The operator's screen and keyboard hang beside a dispensing cell on a swinging arm. Your part is the arm's horizontal member.

It joins a short upright on the swivel to a long post that hangs down at the far end. Their axes are vertical, parallel and 545 mm apart, and both will take their section from yours. Three cables, one of 8 mm and two of 4 mm, must run from the swivel through the arm and down the post without showing.

Post and console weigh about 18 kg. Someone may also lean on the keyboard's corner with 200 N, 0.14 m beyond the post's axis and 0.30 m to one side. At the swivel end that makes about 250 N m of bending and 60 N m of twist. The screen should not visibly bounce. We build 40 arms a year.

Bending, twist and hidden cables all ask for a closed tube. I choose 76.2 mm square tube in S235 with a 3.18 mm wall, sawn and then welded to both uprights.

The section modulus is about 20,700 mm³, so 250 N m gives 12 MPa, and the 60 N m of twist adds about 2 MPa of shear. Under 380 N at the end, the boom itself sags about 0.1 mm. It is sized to feel steady; strength is no issue.

Both ends are mitred at 45 degrees, leaning towards each other. The top side is 621 mm long and the underside 469 mm, with 545 mm on the axis. A mitre closes the corner without an end cap and keeps the full 70 mm inside open round the bend, so the cables can be pulled through after welding. No holes are needed.

The part in CadQuery (millimetres):

```python
"""Arm boom, drawn on end: z runs from the swivel upright's axis to the hanging post's, and -x is the top side."""

import cadquery as cq

TUBE = 76.2
LIGHT_WALL = 3.175


def box_tube(size, wall, z0, z1):
    base = cq.Workplane("XY", origin=(0, 0, z0))
    bore = size - 2 * wall
    outside = base.rect(size, size).extrude(z1 - z0).edges("|Z").fillet(2 * wall)
    inside = base.rect(bore, bore).extrude(z1 - z0).edges("|Z").fillet(wall)
    return outside.cut(inside)


ARM_REACH = 545


def arm_tube(length, mitres):
    """A tube up z from 0, measured on its axis; mitres: the slope dz/dx of each end."""
    size = TUBE / 2 + 1
    mitred = (
        cq.Workplane("XZ")
        .polyline([
            (-size, -size * mitres[0]),
            (size, size * mitres[0]),
            (size, length + size * mitres[1]),
            (-size, length - size * mitres[1]),
        ])
        .close()
        .extrude(size, both=True)
    )
    return box_tube(TUBE, LIGHT_WALL, -size, length + size).intersect(mitred)


BOOM = (ARM_REACH, (1, -1))

result = arm_tube(*BOOM)
```
